This double gear makes the last-but-one step in a small greased gearbox and drives the output gear. It turns free on a fixed 2 mm pin at about 290 rpm, between a sleeve that ends 3.0 mm above the case's seam and a thrust face at 8.3 mm. Both its partners are on an axis 12 mm away: a 10-tooth pinion, module 0.6, 25°, shifted outward by a quarter module, which reaches up to 4.7 mm, and a 24-tooth output gear, module 0.75, 25°, shifted inward by a quarter module, from 4.9 to 8.1 mm. The steps are 3 to 1 each. Bolt bosses stand 9.7 mm from the pin's axis. A jammed wheel puts 0.25 N m on the output gear. Make 8,000 a year.

The steps and the centre distance fix the tooth counts: 30 teeth at module 0.6 below and 8 at module 0.75 above. What remains is how to share 5.1 mm of height.

In a jam the small pinion pushes with 250 / 9 = 28 N, three times the 9.3 N on the large wheel. So the wheel gets a face of only 1.4 mm, and the pinion runs on above it past the whole 3.2 mm of the output gear. The last mesh then has about 35 MPa at the root, against 65 at yield for acetal.

Eight teeth would be thin at the root, so the pinion is shifted outward by a quarter module and its roots are fully rounded. That leaves 1.2 mm of wall round the 2.1 mm bore. The wheel's tips reach 9.45 mm, just inside the bosses. Both gears are moulded in one piece, with 0.1 mm of end play at each face.

The part in CadQuery (millimetres):

```python
"""Third gear. z = 0 is the large wheel's back, 3.1 mm above the case's seam; the pinion points up."""

from math import acos, cos, pi, radians, sin, tan
import cadquery as cq

BOTH = (-1, 1)
PIN_D = 2
RUN = 0.1
END_PLAY = 0.1
MIDDLE_TEETH, SLOW_TEETH = (0.6, 25, 0.25, 0.95), (0.75, 25, 0.25, 0.92)
BACKLASH = 0.1
THIRD_Z = 30
THIRD_PINION_Z = 8
THIRD_AT = 3.1
THRUST_AT = 8.3  # the faces in the shells that the gears end against
THIRD_FACE = 1.4


def polar(radius, angle):
    return radius * cos(angle), radius * sin(angle)


def involute(angle):
    return tan(angle) - angle


def half_tooth(teeth, module, angle, shift, thinning, radius):
    """Half the angle that an involute tooth takes up at this radius."""
    pressure, pitch = radians(angle), module * teeth / 2
    thickness = module * (pi / 2 + 2 * shift * tan(pressure)) - thinning
    return thickness / (2 * pitch) + involute(pressure) - involute(acos(min(1, pitch * cos(pressure) / radius)))


def spur(teeth, form, pinion=False, gap_first=False):
    """A spur gear's outline with fully rounded roots, and a tooth or a gap on +x. Pinions are shifted out; wheels are shifted in and give the backlash."""
    module, angle, shift, addendum = form
    shift, thinning, addendum = (shift, 0, addendum) if pinion else (-shift, BACKLASH, 1)
    root, start, tip = (module * (teeth / 2 + shift + rise) for rise in (-1.25, -0.75, addendum))
    radii = [start + (tip - start) * share for share in (0, 0.2, 0.4, 0.7, 1)]
    flank, step = [(r, half_tooth(teeth, module, angle, shift, thinning, r)) for r in radii], 2 * pi / teeth
    gear = cq.Workplane("XY").moveTo(*polar(start, step * gap_first / 2 - flank[0][1]))
    for k in range(teeth):
        middle = step * (k + gap_first / 2)
        rising, falling = ([polar(r, middle + way * a) for r, a in flank] for way in BOTH)
        gear = (
            gear.threePointArc(rising[1], rising[2])
            .threePointArc(rising[3], rising[4])
            .lineTo(*falling[4])
            .threePointArc(falling[3], falling[2])
            .threePointArc(falling[1], falling[0])
            .threePointArc(polar(root, middle + step / 2), polar(start, middle + step - flank[0][1]))
        )
    return gear.close()


teeth = THIRD_Z
form = MIDDLE_TEETH
face = THIRD_FACE
pinion_teeth = THIRD_PINION_Z
pinion_form = SLOW_TEETH
height = THRUST_AT - END_PLAY - THIRD_AT
gap_first = True

wheel = spur(teeth, form, gap_first=gap_first).extrude(face)
pinion = spur(pinion_teeth, pinion_form, pinion=True, gap_first=gap_first).extrude(height)

result = wheel.union(pinion).faces(">Z").workplane(origin=(0, 0, height)).hole(PIN_D + RUN)
```
